This cover closes a site robot's drive bay from below against spray and fingers. Origin: mid-axle; x across, y forward, depths below the frame tubes.

- M5 threads under the tubes: x = 0, ±200 at y = -245 and 93.
- Drives hang 29 deep, y = ±40. Side plates, inner faces 500 apart, reach 46 deep from y = -230 to 108. They are 6 thick; wheel-well walls outside them hang 18.5 deep, forward to y = 112.
- Depth limit: 56.
- Battery tray behind y = -269.5; body shell ahead of y = 146, narrowing at its corners, its lower edge 1 above the tubes' undersides.
- Frame arms, 30 square, hang under the tubes and run forward from y = 78 at x = ±150. Each has a 26 wide tab inward to x = ±112, at y = 119.
- Speaker facing down at (0, -80): M4 on a 50 square.
- Screws to reach from below: (±110, -139), and (±110, 93) with 16 mm plugs.
- A 4 mm cable in a 12 mm grommet: (0, 132).
- Water must drain. 60 a year.

The drives hang lower than the tubes, so a flat sheet won't do. The cover is a hat: two flanges lie against the tubes, and between them the floor drops level with the side plates' lower edges. That clears the drives and keeps within the depth limit.

It only turns away spray and stones, so 1.5 mm 5052 sheet is enough. Laser cutting and four straight folds need no tool of their own, which suits 60 a year. The alloy folds at a radius equal to its thickness.

The floor is 498 wide between plates 500 apart. The 1 mm gap on each side lets water out but no finger in.

The front flange runs on under the shell's edge, 1 mm below it, with slots 1 mm clear of arms and tabs, so the cover drops straight down. Five 5 mm slots let the speaker's sound out. The floor has 12 mm holes for the tray screws, shut afterwards with rubber plugs against spray and fingers; the front flange has 19 mm holes, which pass the plugs' heads.

CAD program (OpenSCAD, mm):

```openscad
// Belly plate. z = 0 is the underside of its floor, 46 below the frame tubes.

$fn = 180;
EPS = 0.01;

SIDES = [-1, 1];
TYRE_D = 355;
AXLE_Z = TYRE_D / 2;
CASTER_Y = -572;
PAN_Y = -192;

SHELL_WALL = 3.5;
SKIRT_X = 316;
SKIRT_FRONT = 152;
THIN = 1.5;
FIXING_INSET = 33;
TUBE = 30;
PLATE = 6;
FRAME_Z = 166;  // underside of the frame tubes, above the ground
POST_Y = 53;
MIDDLE_Y = PAN_Y - POST_Y;
BAY_YS = [PAN_Y + POST_Y, 93];
REAR_YS = [CASTER_Y + 70, CASTER_Y - 70];
SIDE_X = 250;
ARM_X = 150;
MOUNT_X = 110;
BAY_REAR = MIDDLE_Y + TUBE / 2;
BAY_FRONT = BAY_YS[1] + TUBE / 2;
BATTERY = [330, 200, 105];
BATTERY_Y = (MIDDLE_Y + REAR_YS[0]) / 2;
BUMPER_Y = 220;
ARM_LENGTH = BUMPER_Y - BAY_YS[1];
ACCESS_D = 12;
PLUG_ROOM = 19;
BAND_W = 20;
BAND_X = SKIRT_X - 12;
TAB_REACH = BAND_X - BAND_W / 2 - SKIRT_X + FIXING_INSET;
TAB_BACK = 12;
TAB_W = 26;
BELLY_XS = [-200, 0, 200];

SIDE_HALF = 57.5;
WELL_FRONT = 114;
TRAY_Y = BATTERY[1] / 2 + 4;
FLOOR_Z = FRAME_Z - THIN;
FLOOR_GAP = 1;
FLOOR_HOLE = 6;
BELLY_Z = AXLE_Z - SIDE_HALF;
BELLY_X = SIDE_X - FLOOR_GAP;
BELLY_FRONT = 68;
BELLY_TAIL = BATTERY_Y + TRAY_Y + FLOOR_GAP;
BELLY_H = FLOOR_Z - BELLY_Z;
NOSE_REAR = BAY_YS[1] - TUBE / 2 - FLOOR_GAP;
EDGE_CABLE_Y = 132;
EDGE_CABLE_HOLE = 12;
BELLY_PATH = [
    [BELLY_TAIL, BELLY_H], [BAY_REAR, BELLY_H], [BAY_REAR, 0],
    [BELLY_FRONT, 0], [BELLY_FRONT, BELLY_H], [NOSE_REAR, BELLY_H]
];
BELLY_SCREWS = [for (y = [MIDDLE_Y, BAY_YS[1]], x = BELLY_XS) [x, y]];
BELLY_ACCESS = [for (s = SIDES) [s * MOUNT_X, BAY_YS[0]]];
NOSE_ACCESS = [for (s = SIDES) [s * MOUNT_X, BAY_YS[1]]];
SPEAKER_AT = [0, -80];
SPEAKER_SCREWS = [for (x = [-25, 25], y = [-25, 25]) [x, y]];


function xy(p) = [p.x, p.y];
function unit(v) = v / norm(v);
function reversed(list) = [for (i = [len(list) - 1 : -1 : 0]) list[i]];

// The arc that rounds corner p between its neighbours.
function rounded(before, p, after, radius) =
    let (
        way_in = unit(xy(p) - xy(before)),
        way_out = unit(xy(after) - xy(p)),
        turn = atan2(cross(way_in, way_out), way_in * way_out),
        centre = xy(p) + unit(way_out - way_in) * radius / cos(turn / 2),
        start = atan2(way_in.y, way_in.x) - 90 * sign(turn),
        steps = ceil(abs(turn) * $fn / 360)
    )
    [for (i = [0 : steps])
        let (a = start + turn * i / steps)
        centre + radius * [cos(a), sin(a)]];

// A shape through points [x, y] or [x, y, corner radius].
module outline(points) {
    n = len(points);
    polygon([
        for (i = [0 : n - 1])
            let (p = points[i])
            each (p[2]
                ? rounded(points[(i + n - 1) % n], p, points[(i + 1) % n], p[2])
                : [xy(p)])
    ]);
}

// One face of a bent sheet: side 1 is the right-hand face, -1 the left-hand one.
function sheet_face(points, thickness, radius, side) =
    let (
        n = len(points),
        ways = [for (i = [0 : n - 2]) unit(points[i + 1] - points[i])]
    )
    [for (i = [0 : n - 1])
        let (
            before = ways[max(i - 1, 0)],
            after = ways[min(i, n - 2)],
            sum = before + after,
            mitre = [-sum.y, sum.x] * thickness / (1 + before * after),
            turn = cross(before, after),
            p = side > 0 ? points[i] : points[i] + mitre
        )
        [p.x, p.y, abs(turn) > 0.01 ? radius + (turn * side > 0 ? thickness : 0) : 0]];

// The section of a bent sheet whose right-hand face runs through points.
module folded(points, thickness, radius) {
    outline(concat(
        sheet_face(points, thickness, radius, 1),
        reversed(sheet_face(points, thickness, radius, -1))
    ));
}

// Holes through a sheet whose underside is at z.
module drill(spots, d, z) {
    for (spot = spots)
        translate([spot.x, spot.y, z - EPS])
            cylinder(d = d, h = THIN + 2 * EPS);
}

module tab_outline(more = 0) {
    y = TAB_W / 2 + more;
    outline([
        [TAB_REACH + more, -y], [TAB_REACH + more, y],
        [-TAB_BACK - more, y, 4], [-TAB_BACK - more, -y, 4]
    ]);
}

module slot(length, width) {
    hull()
        for (s = SIDES)
            translate([s * (length - width) / 2, 0])
                circle(d = width);
}

module speaker_grille() {
    translate(SPEAKER_AT) {
        for (i = [-2 : 2])
            translate([0, 8 * i])
                slot(42, 5);
        for (spot = SPEAKER_SCREWS)
            translate(spot)
                circle(2.25);
    }
}

// The belly plate's front flange: slotted for the bumper arms and their tabs;
// the plug of the 4 mm cable passes the grommet's hole.
module nose_floor() {
    front = SKIRT_FRONT - SHELL_WALL;
    wing = WELL_FRONT + FLOOR_GAP;
    half = [
        [BELLY_X, NOSE_REAR - EPS],
        [BELLY_X, BAY_FRONT + FLOOR_GAP],
        [BELLY_X + PLATE, BAY_FRONT + FLOOR_GAP],
        [BELLY_X + PLATE, wing],
        [267, wing, 2],
        [240, front, 60]
    ];
    difference() {
        outline(concat(half, [for (p = reversed(half)) [-p.x, p.y, p[2]]]));
        for (s = SIDES) {
            translate([s * ARM_X - TUBE / 2 - FLOOR_GAP, NOSE_REAR - 2 * EPS])
                square([TUBE + 2 * FLOOR_GAP, ARM_LENGTH]);
            translate([s * (ARM_X - TUBE / 2 - TAB_REACH), SKIRT_FRONT - FIXING_INSET])
                rotate(s < 0 ? 180 : 0)
                    tab_outline(FLOOR_GAP);
        }
        translate([0, EDGE_CABLE_Y])
            circle(d = EDGE_CABLE_HOLE);
        for (spot = NOSE_ACCESS)
            translate(spot)
                circle(d = PLUG_ROOM);
    }
}

module plate() {
    difference() {
        union() {
            rotate([90, 0, 90])
                linear_extrude(2 * BELLY_X, center = true)
                    folded(BELLY_PATH, THIN, THIN);
            translate([0, 0, BELLY_H])
                linear_extrude(THIN)
                    nose_floor();
        }
        translate([0, 0, -EPS])
            linear_extrude(THIN + 2 * EPS)
                speaker_grille();
        drill(BELLY_SCREWS, FLOOR_HOLE, BELLY_H);
        drill(BELLY_ACCESS, ACCESS_D, 0);
    }
}

plate();
```
